All 96 pistons of a pipetting pump must move as one. Design the plate they hang in, below the drive plate.

Each piston has a 3 mm shank and a head 5 mm wide and 2 mm high. They hang 12 x 8 at 9 mm pitch, and each needs about 0.1 mm of sideways freedom to find its seal. A soft pad, 105 x 69 mm and 1.6 mm thick when squeezed, lies between heads and drive plate. It presses each head down with 8 N; seal drag adds 2.7 N, which makes 1,030 N in all.

From the pump's axis, the drive plate has M3 clearance holes at (±36, ±39.5), and 15 mm bearings hang from it at (±62.5, ±27). A 6 mm spindle runs down the axis. Ejector pins, 4 mm, wait at (±45, ±18), 13 mm under the drive plate; the plate must push them, but only after 3 mm of descent. Stay within y ±46. Quantity: 300 a year.

The plate has to hang 96 pistons level, clamp their heads and push the ejector pins. It is milled from 6061-T6, 109 x 88 mm, and anodised.

Its thickness is set by the pins: 13 mm less 3 mm of free descent leaves 10 mm. A pocket of 106 x 70 mm, 3.6 mm deep, takes the 2 mm heads and the squeezed pad, so the drive plate closes on the rim and sets the squeeze. The floor below is 6.4 mm thick.

Holes of 3.2 mm give each piston 0.1 mm of freedom all round. The spindle's hole is 7 mm and stays 0.36 mm clear of the nearest heads, which keep their full seat. The pins meet plain metal midway between four holes.

The plate ends 0.5 mm short of the bearings. Four M3 threads lie outside the pocket.

Pad and drag bend the floor between the screws: 515 N x 21.5 mm, over the 71 mm left between the holes, gives 23 MPa.

The part in FreeCAD (millimetres):

```python
"""Piston plate."""

import FreeCAD as App
import Part
from FreeCAD import Vector

SIDES = (-1, 1)


def pairs(x, *others):
    return [(side * x, other) for side in SIDES for other in others]


def corners(x, y):
    return pairs(x, -y, y)


DOSE_NUT = {"d": 6, "body": 10, "length": 15, "flange": 22, "thick": 3.5, "circle": 16}  # Tr6x1
PITCH, COLUMNS, ROWS = 9, 12, 8  # wells 96
GRID = [((i - (COLUMNS - 1) / 2) * PITCH, (j - (ROWS - 1) / 2) * PITCH) for j in range(ROWS) for i in range(COLUMNS)]
BLOCK_W = 88
PISTON_HEAD_H = 2
PISTON_HOLE = 3.2
PUMP_L = 109
PUMP_SCREWS = corners(36, 39.5)
PISTON_PLATE_T = 10
PAD_T = 2
PAD_SQUEEZE = 0.4
HEAD_ROOM, HEAD_ROOM_H = (106, 70, 3.5), PISTON_HEAD_H + PAD_T - PAD_SQUEEZE


def slab(size, height, z=0):
    """A rounded rectangle (length, width, radius), extruded from z."""
    length, width, radius = size
    box = Part.makeBox(length, width, height, Vector(-length / 2, -width / 2, z))
    upright = [e for e in box.Edges if e.BoundBox.ZLength > height / 2]
    return box.makeFillet(radius, upright)


def drills(points, d, depth):
    return [Part.makeCylinder(d / 2, depth, Vector(x, y, 0)) for x, y in points]


plate = slab((PUMP_L, BLOCK_W, 2), PISTON_PLATE_T)
plate = plate.cut(slab(HEAD_ROOM, HEAD_ROOM_H, PISTON_PLATE_T - HEAD_ROOM_H))
holes = drills(PUMP_SCREWS, 3, PISTON_PLATE_T)
holes += drills([(0, 0)], DOSE_NUT["d"] + 1, PISTON_PLATE_T)
holes += drills(GRID, PISTON_HOLE, PISTON_PLATE_T)
plate = plate.cut(holes)

result = plate
Part.show(result)
```
